- The piece carries the stop that ends a pipette's delivery stroke, and lets service staff shift it. Each mm is 12.57 µL; steps of 1 µL or finer are wanted, and the setting must not creep.
- Datum: lower edge of the handle; heights upward. The plastic frame has a smooth bore of 14.5 mm up to 10.7 mm, an M14 x 0.5 thread from there to 15.2 mm, and a 13.5 mm bore above.
- Access: a slot in the frame's front, 6 mm wide and 2.6 mm high, centred at 15.4 mm, for a small screwdriver.
- It carries a sliding sleeve with a 7 mm tail and an 8.4 mm shoulder. A 12 mm clip on the tail, 8.1 mm below the shoulder, holds it down against a spring 10.5 mm outside. The sleeve must move down 3.5 mm, then stop dead.
- Loads: spring 11 to 18 N; thumb 50 N.
- Steam at 121 °C; 5,000 a year.

Fine adjustment comes from the thread: 0.5 mm a turn is 6.3 µL. Twelve slots in a crown at the top make that 0.5 µL a slot. The crown is 13 mm across and its slots face the frame's opening, so a screwdriver can lever the nut round.

I turn it from brass bar, which cuts a clean fine thread. The floor under the spring is 4.6 mm thick, because the sleeve's 8.1 mm less 3.5 mm of travel leaves just that. Its 7.2 mm hole guides the tail, and the shoulder lands on π/4 × (8.4² - 7.2²) = 14.7 mm²; 50 N gives 3.4 MPa. The spring sits in a 10.8 mm bore.

A groove, 12.9 mm at its root, holds a 1 mm O-ring in the smooth bore, squeezed 20%. Its friction stops the nut from creeping. Two slots underneath take a key for screwing it in.

The model, in build123d:

```python
"""Calibration nut. Heights count from its underside, which sits 5.9 mm above the handle's lower edge."""

from build123d import *

PLAY = 0.1
CAL_D = 14
CAL_L = 10.3
CAL_FLOOR = 4.6
KEY_SLOT = (1.5, 1.2)
CAL_THREAD = (4.2, 8.5)
CAL_GROOVE_D = 12.9
CAL_GROOVE = (2, 3.5)
CROWN_D, CROWN_BORE, CROWN_SLOTS, CROWN_SLOT_L = 13, 10.8, 12, 1.6  # a small screwdriver levers the nut round, 0.5 microlitres a slot
SLEEVE_TAIL_D = 7


def revolved(*points):
    """A solid about Z from its half section (radius, height)."""
    with BuildPart() as part:
        with BuildSketch(Plane.XZ):
            Polygon(*points, align=None)
        revolve(axis=Axis.Z)
    return part.part


def with_key_slots(solid, z, inner, count=2, depth=KEY_SLOT[1]):
    """Slots in the face at z, from radius inner outward, by which a piece is turned."""
    with BuildPart() as part:
        add(solid)
        with BuildSketch(Plane.XY.offset(z)), PolarLocations(inner + 3, count):
            SlotOverall(6, KEY_SLOT[0])
        extrude(amount=depth, both=True, mode=Mode.SUBTRACT)
    return part.part


r, bore, root, crown, (low, high), end = CAL_D / 2, SLEEVE_TAIL_D / 2 + PLAY, CAL_GROOVE_D / 2, CROWN_D / 2, CAL_GROOVE, CAL_THREAD[1]
turned = revolved((bore, 0), (r - 0.3, 0), (r, 0.3), (r, low), (root, low), (root, high), (r, high), (r, end - 0.5), (crown, end), (crown, CAL_L),
                  (CROWN_BORE / 2, CAL_L), (CROWN_BORE / 2, CAL_FLOOR), (bore, CAL_FLOOR))
crowned = with_key_slots(turned, CAL_L, CROWN_BORE / 2 - 1, CROWN_SLOTS, CROWN_SLOT_L)

result = with_key_slots(crowned, 0, CROWN_BORE / 2)
```
